This is the last fixed piece before the spray tip on a crop-spraying drone. Six nozzle bodies sit on arms 60 degrees apart, yet all the flat fans must lie the same way, across the flight path.

Measured downward from the face where it meets the nozzle body:
- The body ends in a hexagonal stub, 14 mm across flats and 6 mm long, with the liquid coming out inside it. The two are never parted.
- A bayonet cap, bore 18.4 mm, but only 15.35 mm from 17.5 mm down, holds the tip. Its rim comes up to 9 mm, and it hooks on two opposite round pegs, 3.5 mm thick and 14 mm down, reaching 11 mm from the axis.
- The tip's face lies at 22.5 mm, with a gasket 14.6 x 8 x 3 mm on it that needs about 0.45 mm of squeeze.

Pressure is 3 bar, 5 at most. Tips are changed by hand in the field. Farm chemicals. Quantity: 18,000 a year.

A hexagon can be fitted in six positions 60 degrees apart, exactly the arms' spacing. So one spout suits every arm: it is turned to the right flat and bonded. The socket is 14.1 mm across flats and 6 mm deep, with 0.1 mm for adhesive and a little draft.

The nose ends 19.95 mm down, which leaves 2.55 mm for the 3 mm gasket. It is 14.6 mm across, like the gasket. The bore narrows to 9.5 mm there, so it draws on one core and leaves a broad sealing ring.

The body is 18 mm where the cap goes over it. At 5 bar the liquid pushes on the tip with 0.5 MPa x 167 mm² = 84 N. The gasket, squeezed by 15%, adds roughly 1.2 MPa x 83 mm² = 100 N. Two pegs of 9.6 mm² share these 184 N, which makes about 10 MPa of shear in each. Glass-filled nylon carries that easily and is moulded in one shot, with the halves drawing along the pegs. Above the cap a collar of 24 mm runs round.

The part in CadQuery (millimetres):

```python
"""Nozzle spout. Bonded under the body; its two pegs take the cap, and its nose presses the tip's gasket.

z points up and counts from the arm's axis; the face that meets the nozzle body is at z = -249.5.
"""

from math import cos, pi, radians, tan
import cadquery as cq


def slope(angle):
    return tan(radians(angle))


CORE_DRAFT = 0.6
BOND = 0.1
SPOUT_TOP, SPOUT_HEX, SPOUT_D = -249.5, (14, 6), 18  # a hexagon sets each arm's spout so that all fans lie across the flight path
TIP_Z = -272
TIP_GASKET, TIP_SQUEEZE = (8, 14.6, 3), 0.45
BAYONET_Z = -263.5
BAYONET_PEG = 3.5
BAYONET_R = 11

CAP_TOP, CAP_STEP, SPOUT_END = BAYONET_Z + 5, BAYONET_Z - 3.5, TIP_Z + TIP_GASKET[2] - TIP_SQUEEZE

r, nose, (flats, length) = SPOUT_D / 2, TIP_GASKET[1] / 2, SPOUT_HEX

spout = (
    cq.Workplane("XZ")
    .polyline([
        (4.75, SPOUT_END), (nose - 0.3, SPOUT_END), (nose, SPOUT_END + 0.3), (nose, CAP_STEP + 0.8),
        (r - 0.5, CAP_STEP + 0.9), (r, CAP_STEP + 1.4), (r, CAP_TOP + 0.8),
        (10.5, CAP_TOP + 1), (10.5, SPOUT_TOP - 4.5), (12, SPOUT_TOP - 4.3), (12, SPOUT_TOP - 1.7),
        (10.5, SPOUT_TOP - 1.5), (10.5, SPOUT_TOP), (5.3, SPOUT_TOP),
    ])
    .close()
    .revolve(360, (0, 0, 0), (0, 1, 0))
)

peg = cq.Workplane("XZ", origin=(0, BAYONET_R, BAYONET_Z)).circle(BAYONET_PEG / 2).extrude(3)
spout = spout.union(peg).union(peg.mirror("XZ"))

# the hexagonal socket widens towards the top by its draft
socket = (
    cq.Workplane("XY", origin=(0, 0, SPOUT_TOP - length))
    .polygon(6, (flats + BOND) / cos(pi / 6))
    .workplane(offset=length)
    .polygon(6, (flats + BOND + 2 * length * slope(CORE_DRAFT)) / cos(pi / 6))
    .loft(ruled=True)
)

result = spout.cut(socket)
```
